- Body of a 4.5 kW router spindle: holds motor and bearing carriers on the machine slide. A fan blows air through it from rear to front to remove about 600 W; the motor space stays shut.
- Datum: x rearward from the front face, y from the axis toward the slide, z across.
- Nose, x 0: spigot 71.98 × 6, flange 88; M4 on an 80 circle at 45°.
- Stator: 80.1 across, x 30.5 to 146.5; front coil end 74.8 across, tapering to x 8.
- Rear shield, x 192: spigot 80.98 × 7; M4 at y ±40.5, z ±19. Cowl: M4 at y ±35, z ±30.
- Slide: M6 at x 36, 96, 156, z ±22; 6 mm dowels at x 21, 171, z 22.
- Connector, opposite face: M3 at x 170, z ±15; 12 mm lead hole at x 174; earth M4 at x 163.5, z −5.
- Bearing loads 745 N front, 245 N rear.
- Room 100 across, 110 deep.
- 3,000 a year.

The air must run the whole 192 mm beside a shut motor, so the ducts belong in the section: an extrusion in 6063-T6, then bored and tapped. The body is 98 × 88 mm. Each corner has a duct outside an 88 mm circle, divided by five 1.6 mm fins with 3 mm gaps. The nose flange leaves all 734 mm² open.

The stator seat is bored to 80, 0.1 mm tight, with a shoulder at x 30.5 as its stop. Aluminium outgrows steel when hot, so a hole for an M5 screw at mid-length gives the core a second hold.

Ahead of the shoulder the bore is 78.5 mm, to clear the coil end. It narrows to 72 for the first 12 mm; at full width it would break into the M4 holes of the nose. On the slide's side the ducts start at z 27.5, which leaves 2.5 mm beside the M6 threads.

The model, in CadQuery:

```python
"""Housing, with its axis along z from the front face: z, x and y here are the brief's x, y and z."""

from math import cos, radians, sin
import cadquery as cq

EDGE = 0.5  # chamfer on turned edges
LEAD_IN = 2  # cone before a shrink fit
UNDERCUT = 0.3
BODY_W, BODY_H, BODY_L, BODY_BEVEL = 98, 88, 192, 1
FRONT_BORE, STATOR_D, REAR_BORE = 72, 80, 81
CHAMBER_D, CHAMBER_CONE, SEAT_RELIEF_W = 78.5, (12, 18), 3  # room for the front coil end
DUCT_WALL, DUCT_INNER_D, DUCT_GAPS, DUCT_R, SCREW_BOSS, MOUNT_PAD = 2, 88, (38, 47), 0.6, 8.5, 55
FINS, FIN_T, FIN_GAP = 5, 1.6, 3  # across each corner duct
MOUNT_X, MOUNT_PITCH, MOUNT_SPAN = 36, 60, 44  # six M6 in the mounting face
MOUNT_HOLES = [(side * MOUNT_SPAN / 2, MOUNT_X + k * MOUNT_PITCH) for side in (-1, 1) for k in range(3)]
DOWEL_D, DOWEL_DEPTH, DOWEL_SPAN = 6, 9, 150  # two H7 holes locate it on the machine
DOWEL_HOLES = [(MOUNT_SPAN / 2, (BODY_L + side * DOWEL_SPAN) / 2) for side in (-1, 1)]
TAPS = {3: (0.5, 2.5, 7, 9), 4: (0.7, 3.3, 11.5, 14), 5: (0.8, 4.2, 11, 14), 6: (1, 5, 10, 12)}  # pitch, drill, thread depth, hole depth
CORE_X = 30.5
CORE_L = 116
CORE_END_X = CORE_X + CORE_L
DIMPLE_X = CORE_X + CORE_L / 2
FLANGE_CIRCLE = 80
SHIELD_SCREWS = (81, 38)
COWL_SCREWS = (70, 60)
FOOT_X = 170
FOOT_SCREWS = 30
LEAD_X, LEAD_HOLE, EARTH_X, EARTH_OFFSET = 174, 12, 163.5, -5


def plain(d, start, end):
    return [(d, start), (d, end)]


def bevelled(d, start, end, front=EDGE, rear=EDGE):
    """A round with chamfered ends; negative chamfers open the mouths of a bore."""
    points = [(d - 2 * front, start), (d, start + abs(front)), (d, end - abs(rear)), (d - 2 * rear, end)]
    return list(dict.fromkeys(points))


def on_circle(d, count=4, start=45):
    return [(d / 2 * cos(a), d / 2 * sin(a)) for a in (radians(start + k * 360 / count) for k in range(count))]


def on_corners(width, height):
    return [(i * width / 2, j * height / 2) for i, j in ((1, 1), (-1, 1), (-1, -1), (1, -1))]


def tapped_holes(body, points, size):
    """Blind tapped holes that run down from the workplane."""
    _, drill, thread, depth = TAPS[size]
    return body.pushPoints(points).hole(drill, depth).pushPoints(points).hole(size, thread)


def duct_section():
    """Four corner ducts that fins divide."""
    pitch = FIN_T + FIN_GAP
    middle = BODY_W / 2 - DUCT_WALL - (FINS * pitch + FIN_GAP) / 2
    fins = [(side * middle + (k - (FINS - 1) / 2) * pitch, 0) for side in (-1, 1) for k in range(FINS)]
    return (
        cq.Sketch()
        .rect(BODY_W - 2 * DUCT_WALL, BODY_H - 2 * DUCT_WALL)
        .rect(DUCT_GAPS[0], BODY_H, mode="s")
        .rect(BODY_W, DUCT_GAPS[1], mode="s")
        .push([(BODY_W / 2, 0)])
        .rect(BODY_W, MOUNT_PAD, mode="s")
        .reset()
        .circle(DUCT_INNER_D / 2, mode="s")
        .push(fins)
        .rect(FIN_T, BODY_H, mode="s")
        .reset()
        .rect(*[span + SCREW_BOSS for span in COWL_SCREWS], mode="s")
        .vertices()
        .fillet(DUCT_R)
        .reset()
    )


FRONT_REGISTER = bevelled(FRONT_BORE, 0, CHAMBER_CONE[0], -EDGE, 0)
CHAMBER = plain(CHAMBER_D, CHAMBER_CONE[1], CORE_X) + plain(STATOR_D + 2 * UNDERCUT, CORE_X, CORE_X + SEAT_RELIEF_W)
STATOR_SEAT = plain(STATOR_D, CORE_X + SEAT_RELIEF_W, CORE_END_X) + bevelled(REAR_BORE, CORE_END_X + LEAD_IN, BODY_L, 0, -EDGE)

ducts = cq.Workplane("XY").placeSketch(duct_section()).extrude(BODY_L)
bore = (
    cq.Workplane("XZ")
    .polyline([(d / 2, z) for d, z in FRONT_REGISTER + CHAMBER + STATOR_SEAT + plain(0, BODY_L, 0)])
    .close()
    .revolve(360, (0, 0, 0), (0, 1, 0))
)
housing = (
    cq.Workplane("XY")
    .rect(BODY_W, BODY_H)
    .extrude(BODY_L)
    .edges("|Z")
    .chamfer(BODY_BEVEL)
    .cut(ducts)
    .cut(bore)
)

# front face
housing = housing.copyWorkplane(cq.Workplane("YX"))
housing = tapped_holes(housing, on_circle(FLANGE_CIRCLE), 4)

# rear face
housing = housing.copyWorkplane(cq.Workplane("XY", origin=(0, 0, BODY_L)))
housing = tapped_holes(housing, on_corners(*SHIELD_SCREWS) + on_corners(*COWL_SCREWS), 4)

# mounting face
housing = housing.copyWorkplane(cq.Workplane("YZ", origin=(BODY_W / 2, 0, 0)))
housing = (
    tapped_holes(housing, MOUNT_HOLES, 6)
    .pushPoints(DOWEL_HOLES)
    .hole(DOWEL_D, DOWEL_DEPTH)
    .pushPoints([(0, DIMPLE_X)])
    .hole(5, BODY_W / 4)
)

# face with the foot and the leads
housing = housing.copyWorkplane(cq.Workplane("ZY", origin=(-BODY_W / 2, 0, 0)))
housing = (
    tapped_holes(housing, [(FOOT_X, -FOOT_SCREWS / 2), (FOOT_X, FOOT_SCREWS / 2)], 3)
    .pushPoints([(LEAD_X, 0)])
    .cskHole(LEAD_HOLE, LEAD_HOLE + 2 * EDGE, 90, BODY_W / 4)
    .pushPoints([(EARTH_X, EARTH_OFFSET)])
    .hole(4, BODY_W / 4)
)

result = housing
```
